A floating camera drone has a battery opening in its flat, upright tail face, 120 mm wide and 90 high, and needs a cover that crews take off by hand and that lets no light through to the camera dome in front. Measured from the opening's centre and the hull's skin, a sponge seal 5 mm thick and 6 wide has an outline of 140 x 110 with 20 mm corners and works best squeezed to 3.3. Eight turning clips pivot at 76 mm to each side and 61 above and below, 34 either side of the middle; when shut, their heels reach 5.5 mm from the pivot towards the opening, and their fingers press with up to 14 N each at 5.3 mm above the skin, with a 30° lead-in that starts at 6.6. Water can stand 45 mm above the opening's lower edge, and 100 covers are needed a year.

The seal wants 3.3 mm and the fingers press at 5.3, so the flange must be 2 mm thick. I use 2 mm black acrylic sheet, which blocks the light, and thermoform it over a shallow plug, a cheap tool for 100 a year.

The flange follows the seal's outline, 140 x 110 mm, and so leaves 0.5 mm to the clips' heels, which centre it. On the unsqueezed seal its top stands at 7 mm, above the fingers' lead-in at 6.6, and a square edge would stop them. A 30° bevel, 1 mm high, lowers the edge to 6, so each finger rides up and presses the seal as it turns.

A flat 2 mm pane would be limp between the clips. The middle is therefore crowned to about 13 mm above the flange's underside, with a 3 mm blend at its foot so that the sheet draws without a sharp corner.

The model, in CadQuery:

```python
"""Hatch. Origin in the middle of the flange's underside, which lies 3.3 mm above the hull's skin when the clips are shut; z points out of the hull, y up."""

import math
import cadquery as cq

HATCH_OPENING = (120, 90)
OPENING_R, LAND = 10, 10
HATCH_DEPTH = 14
PANE_T, PANE_BLEND = 2, 3
RAMP = 30
PANE_BEVEL_H = 1


def sin(a):
    return math.sin(math.radians(a))


def cos(a):
    return math.cos(math.radians(a))


def tan(a):
    return math.tan(math.radians(a))


def rounded(w, h, r):
    return cq.Sketch().rect(w, h).vertices().fillet(r).reset()


def bubble(opening, depth, inset):
    """A pillow blown through the opening, on a plate: the pane's outer face, or with inset its inner face."""
    steps, first, last = 10, 14, 85
    sections = []
    for k in range(steps + 1):
        a = first + (last - first) * k / steps
        rise = (depth - PANE_T) / (1 - sin(first))
        half = [(size / 2 + 1) / cos(first) for size in opening]
        lean = math.atan2(sum(half) / 2 * sin(a), rise * cos(a))
        w, h, skin = 2 * half[0] * cos(a), 2 * half[1] * cos(a), inset * math.cos(lean)
        round_share = 0.18 + 0.8 * sin(90 * k / steps)
        sunk = inset * (1 - math.sin(lean)) * (1 - k / steps) ** 3  # the inner face starts lower, in its own plate
        z = PANE_T - 1 + rise * (sin(a) - sin(first)) - inset * math.sin(lean) - sunk
        section = rounded(w - 2 * skin, h - 2 * skin, h / 2 * round_share - skin - sunk)
        sections.append(section.moved(cq.Location(cq.Vector(0, 0, z))))

    top = PANE_T - inset
    plate = cq.Workplane(origin=(0, 0, top - LAND)).box(
        opening[0] + 6 * LAND, opening[1] + 6 * LAND, LAND, centered=(True, True, False)
    )
    x, y = opening[0] / 2 + LAND, opening[1] / 2 + LAND
    return (
        cq.Workplane()
        .placeSketch(*sections)
        .loft()
        .union(plate)
        .edges(cq.selectors.BoxSelector((-x, -y, top - 0.01), (x, y, top + 0.01)))
        .fillet(PANE_BLEND + inset)
    )


opening = HATCH_OPENING
depth = HATCH_DEPTH

outside, inside = bubble(opening, depth, 0), bubble(opening, depth, PANE_T)

# the bevelled flange, with room for the bubble above it
flange = (
    cq.Workplane()
    .placeSketch(rounded(opening[0] + 2 * LAND, opening[1] + 2 * LAND, OPENING_R + LAND))
    .extrude(PANE_T)
    .faces(">Z")
    .edges()
    .chamfer(PANE_BEVEL_H, PANE_BEVEL_H / tan(RAMP))
    .faces(">Z")
    .wires()
    .toPending()
    .extrude(2 * depth)
)

result = flange.intersect(outside).cut(inside)
```
